A rover's overview camera has to stand well above its lid. This part holds it up; two are built a year.

From its lower end (z = 0):
- It stands in a round foot with a 50.3 mm bore, 20 mm deep, filled with epoxy. Two M5 set screws at z = 11, at 90 and 270 degrees, stop it from turning.
- A cap with a 45.7 mm plug, 15 mm long, closes the top and carries the camera.
- The camera's base must be 558 mm up, of which the cap takes 8.
- Two coaxial sockets, 6.35 mm thread, at z = 35 and 243, both at 180 degrees; their leads and the camera's run inside.
- Someone may pull with 100 N at the camera's top, z = 620.

Foot and cap call for a tube 50 mm outside and 46 inside, which is a stock size of drawn 6061. I saw it to 550 mm, and only drilling remains.

The 2 mm wall is ample. The pull bends the tube most where it leaves the foot, at z = 20: 100 N x 0.6 m = 60 N m on a section modulus of 3,480 mm³, or 17 MPa. At the lower socket's hole the level is about the same; even with a threefold peak at its edge it stays near 50 MPa, far below the yield of 6061-T6.

The socket holes are 6.5 mm and go through one wall only, so the opposite side stays whole. Two 5.1 mm holes at z = 11 let the set screws enter the tube, not just press on it, and a twisted camera can't break the bond loose.

The part in CadQuery (millimetres):

```python
"""Mast."""

import cadquery as cq

MAST_D = 50
MAST_WALL = 2
MAST_L = 550
FOOT_T = 5
FOOT_SET_Z = 16
MAST_SOCKET_Z = (35, 243)

SMA_HOLE = 6.5
MAST_PIN_HOLE = 5.1

mast = cq.Workplane("XY").circle(MAST_D / 2).circle(MAST_D / 2 - MAST_WALL).extrude(MAST_L)

# Sockets through the -x wall only
sockets = (
    cq.Workplane("YZ")
    .pushPoints([(0, z) for z in MAST_SOCKET_Z])
    .circle(SMA_HOLE / 2)
    .extrude(-MAST_D)
)

# Pin holes through both y walls
pins = (
    cq.Workplane("XZ")
    .center(0, FOOT_SET_Z - FOOT_T)
    .circle(MAST_PIN_HOLE / 2)
    .extrude(MAST_D, both=True)
)

result = mast.cut(sockets).cut(pins)
```
